- One of two carriers that hold a drone's spray tank by its rim, one on each side. 400 a year.
- Datum: tank axis, z = 0 at the underside of the rim.
- Rim: 152 mm square. Below it is a neck 120 mm square with 35 mm corner radii. The tank's shoulder starts at z = -4. The rim's edge is rounded by 6.5 mm, and its underside meets the neck in a 1 mm radius.
- Two fixed blocks have upright outer faces at y = 78.5 mm, from x = ±78 outward and from z = 0 to 10. Each has an M4 thread at x = ±83, z = 5. A 14 mm tube, its axis at x = ±103 and z = 10.5, lies in each block and runs on outward.
- Each carrier takes 100 N when the craft climbs hard with a full tank.
- It should keep the tank from turning or sliding, and be fitted and removed from the side while the blocks stay in place.
- Outdoors, with spray mist.

Only 4 mm is free between rim and shoulder, so whatever reaches under the rim has to be thin, and its stiffness must come from beside it. Stock 30 x 15 x 2 mm angle does both. The flat leg goes under the rim with 2 mm left below it, and the upright leg lies on the blocks' outer faces. With all 100 N at mid-span between screws 166 mm apart, the upright leg alone sees 4,150 N mm / 75 mm³ = 55 MPa, well within 6061-T6.

I saw it to 180 mm and mill the flat leg to the neck's outline with 0.5 mm of play. That leaves 20 mm along the straight side, of which 15.5 mm lies under the rim. A square upper edge there would cut 0.13 mm into the 1 mm radius between rim and neck, so that edge has a 1 mm chamfer all along the milled outline; the rim bears on 8 mm, between the chamfer and its own rounded edge. The ends reach round the neck's corners, so the tank can neither turn nor slide. Two 4.5 mm holes take screws from outside.

The part in build123d (millimetres):

```python
"""Tank hanger. An angle whose heel lies on the x axis; its flat leg reaches under the tank's rim.

The origin here is at y = 80.5, z = -2 from the brief's datum, and y runs inward, toward the tank's axis.
"""

from build123d import *

TOP = (Align.CENTER, Align.CENTER, Align.MAX)
CLEAR = {3: 3.4, 4: 4.5, 5: 5.5, 6: 6.6}  # ISO 273 clearance holes
HOOP_X = 103
SADDLE_L = 17
SADDLE_Y = 70
COLLAR_W = 120
COLLAR_R = 35
HANGER, HANGER_T, HANGER_L = (30, 15), 2, 180  # an angle on each side of the neck carries the rim
HANGER_SCREW = 20
HANGER_SCREW_Z = 5
HANGER_CHAMFER = 1  # clears the 1 mm radius between rim and neck


def facing(point, way):
    """A place whose z points that way."""
    return Plane(point, z_dir=way).location


def drilled(d, depth):
    Cylinder(d / 2, depth, align=TOP, mode=Mode.SUBTRACT)


HANGER_Y, COLLAR_PLAY = SADDLE_Y + SADDLE_L / 2 + HANGER_T, 0.5
HANGER_SPOTS = [(s * (HOOP_X - HANGER_SCREW), HANGER_T + HANGER_SCREW_Z) for s in (1, -1)]

with BuildPart() as hanger:
    with BuildSketch(Plane.YZ):
        Rectangle(HANGER[0], HANGER_T, align=Align.MIN)
        Rectangle(HANGER_T, HANGER[1], align=Align.MIN)
    extrude(amount=HANGER_L / 2, both=True)
    with BuildSketch():
        with Locations((0, HANGER_Y)):
            RectangleRounded(COLLAR_W + 2 * COLLAR_PLAY, COLLAR_W + 2 * COLLAR_PLAY, COLLAR_R + COLLAR_PLAY)
    extrude(amount=HANGER_T, mode=Mode.SUBTRACT)
    # Of the flat leg's upper edges, only those along the milled outline are chamfered
    upper = [e for e in hanger.edges() if abs(e.center().Z - HANGER_T) < 0.01]
    chamfer([e for e in upper if abs(e.center().X) < COLLAR_W / 2 and e.center().Y > HANGER_T + 0.01], HANGER_CHAMFER)
    with Locations([facing((x, 0, z), (0, -1, 0)) for x, z in HANGER_SPOTS]):
        drilled(CLEAR[4], HANGER_T)

result = hanger.part
```
